- The upper part of a corner leg in a spray machine's frame. Datum: its lower end face.
- Below: a 40 x 40 mm leg with 8 mm T-slots. Plates on two outer faces join the two, with M8 threads in nut bars inside the slots, 20 and 60 mm above the datum.
- Side: a 40 x 40 mm rail butts on the front or rear inner face, centred 40 mm up. The fastener in its end hooks into a T-slot and is tightened with a 5 mm hex key from the leg's far side, before the leg is lowered over the nut bars: one of them and its plate then cover that side up to 75 mm and more above the datum.
- Inner face: a corner gusset, one M8 screw 34 mm up.
- Top: a rail lies across at 510 mm; its T-slot takes the head of an M8 screw and a clip.
- Load: 175 N sideways at the top in an emergency stop, either direction.
- Overspray and thinners. 48 a year.

Every neighbour wants an 8 mm slot, on all four sides, so I saw the leg from 40 x 40 mm 6063 T-slot profile, 510 mm long. Its slots then line up with the leg below, and the nut bars slide across the joint.

If the top joint gives no help, 175 N at 510 mm bends the foot with 89 Nm. The section modulus is about 5000 mm³, so the stress is 18 MPa, and the top moves about 1.1 mm in a hard stop. A lighter section would be strong enough, but would sway more and wouldn't match the slots.

Only two machining steps remain. The core is tapped M8 at the top, 23 mm deep, for the top rail's fastener. A 7 mm hole goes right through, 40 mm from the lower end, so that a 5 mm key, 5.8 mm over its corners, reaches the side rail's screw. That screw must be tight before the leg slides down over the nut bars, because one of them and its plate then shut the hole. The leg is anodised against paint and thinners.

CAD program (build123d, mm):

```python
"""Upper leg."""

import math
from functools import cache
from typing import NamedTuple
from build123d import *

Y = Vector(0, 1, 0)
Z = Vector(0, 0, 1)
BASE = (Align.CENTER, Align.CENTER, Align.MIN)
CUT = Mode.SUBTRACT
PITCH = {3: 0.5, 4: 0.7, 5: 0.8, 6: 1.0, 8: 1.25, 12: 1.5, 14: 1.5}


class Slot(NamedTuple):
    """A T-slot: its mouth, the lip over the nut, the width inside, the straight part's depth and the whole depth."""
    mouth: float
    lip: float
    inside: float
    straight: float
    depth: float


class Holes(NamedTuple):
    """A pattern of like holes. depth is that of the full diameter; point 180 leaves a flat floor."""
    spots: list
    along: Vector
    d: float
    depth: float
    tap: float = 0
    thread: float = 0
    point: float = 118
    sink: float = 0
    ream: bool = False


def tapped(spots, along, size, thread, depth=None):
    """Tapped holes, drilled three pitches past the thread unless a depth is given."""
    return Holes(spots, along, round(size - PITCH[size] + 0.01, 1), depth or thread + 3 * PITCH[size], size, thread)


def grid(xs, ys, zs):
    return [(x, y, z) for x in xs for y in ys for z in zs]


PROFILE = 40
HALF = PROFILE / 2
SLOT_8 = Slot(8.2, 4.3, 20.4, 8.3, 12.8)
CORE_8 = 6.8
KEY_HOLE = 7
FRAME_TOP = 1210
SPLICE_Z = 620
LEG_TOP = FRAME_TOP - 2 * PROFILE
SIDE_Z = SPLICE_Z + PROFILE
UPPER_LEG = LEG_TOP - SPLICE_Z
CORE_THREAD = 23


def outline(points, voids=(), bores=()):
    """A sketch through points (x, y) or (x, y, corner radius), less polygonal voids and round bores (x, y, d)."""
    with BuildSketch() as sketch:
        Polygon(*[p[:2] for p in points], align=None)
        for x, y, r in (p for p in points if len(p) == 3):
            fillet(sketch.vertices().sort_by_distance((x, y, 0))[0], r)
        for void in voids:
            Polygon(*void, align=None, mode=CUT)
        for x, y, d in bores:
            with Locations((x, y)):
                Circle(d / 2, mode=CUT)
    return sketch.sketch


def turned(points, degrees, shift=(0, 0)):
    c, s = math.cos(math.radians(degrees)), math.sin(math.radians(degrees))
    return [(round(shift[0] + c * p[0] - s * p[1], 4), round(shift[1] + s * p[0] + c * p[1], 4), *p[2:]) for p in points]


def t_slot(slot, face):
    """A T-slot in the face x = face, in the order of an anticlockwise outline."""
    floor = slot.inside / 2 - (slot.depth - slot.straight)
    half = [(0, slot.mouth / 2), (slot.lip, slot.mouth / 2), (slot.lip, slot.inside / 2), (slot.straight, slot.inside / 2), (slot.depth, floor)]
    return [(face - deep, -y) for deep, y in half] + [(face - deep, y) for deep, y in reversed(half)]


def drill(patterns):
    for h in patterns:
        with Locations(*[Plane(spot, z_dir=h.along) for spot in h.spots]):
            Cylinder(h.d / 2, h.depth, align=BASE, mode=CUT)
            if h.tap:
                Cylinder(h.tap / 2, h.thread, align=BASE, mode=CUT)
            if h.sink:
                Cone(h.sink / 2, 0, h.sink / 2, align=BASE, mode=CUT)
            if h.point < 180:
                with Locations((0, 0, h.depth)):
                    Cone(h.d / 2, 0, h.d / 2 / math.tan(math.radians(h.point / 2)), align=BASE, mode=CUT)


def prism(section, height, holes=()):
    """A section (outline, voids, bores) along z from 0, with its holes."""
    with BuildPart() as piece:
        extrude(outline(*section), height, dir=Z)
        drill(holes)
    return piece.part


CORNER_VOID = [(12.2, 12.2), (18.2, 12.2), (18.2, 16.5), (16.5, 18.2), (12.2, 18.2)]
PROFILE_SIDE = t_slot(SLOT_8, HALF) + [(HALF, HALF, 4)]
QUARTERS = (0, 90, 180, 270)
SECTION_40 = ([p for a in QUARTERS for p in turned(PROFILE_SIDE, a)], [turned(CORNER_VOID, a) for a in QUARTERS], [(0, 0, CORE_8)])


def tapped_ends(length, cores=(0,), size=8, thread=CORE_THREAD, ends=(0, 1)):
    return [tapped(grid([0], cores, [end * length]), Z * (1 - 2 * end), size, thread) for end in ends]


def key_holes(along, stations, across=(0,), half=HALF, d=KEY_HOLE):
    """Holes right through a profile; through the 7 mm ones a key reaches an end fastener."""
    return Holes([tuple(-along * half + Z.cross(along) * a + Z * z) for a in across for z in stations], along, d, 2 * half + 1)


UPPER_LEG_HOLES = [key_holes(Y, [SIDE_Z - SPLICE_Z]), *tapped_ends(UPPER_LEG, ends=[1])]


@cache
def make_upper_leg():
    return prism(SECTION_40, UPPER_LEG, UPPER_LEG_HOLES)


result = make_upper_leg()
```
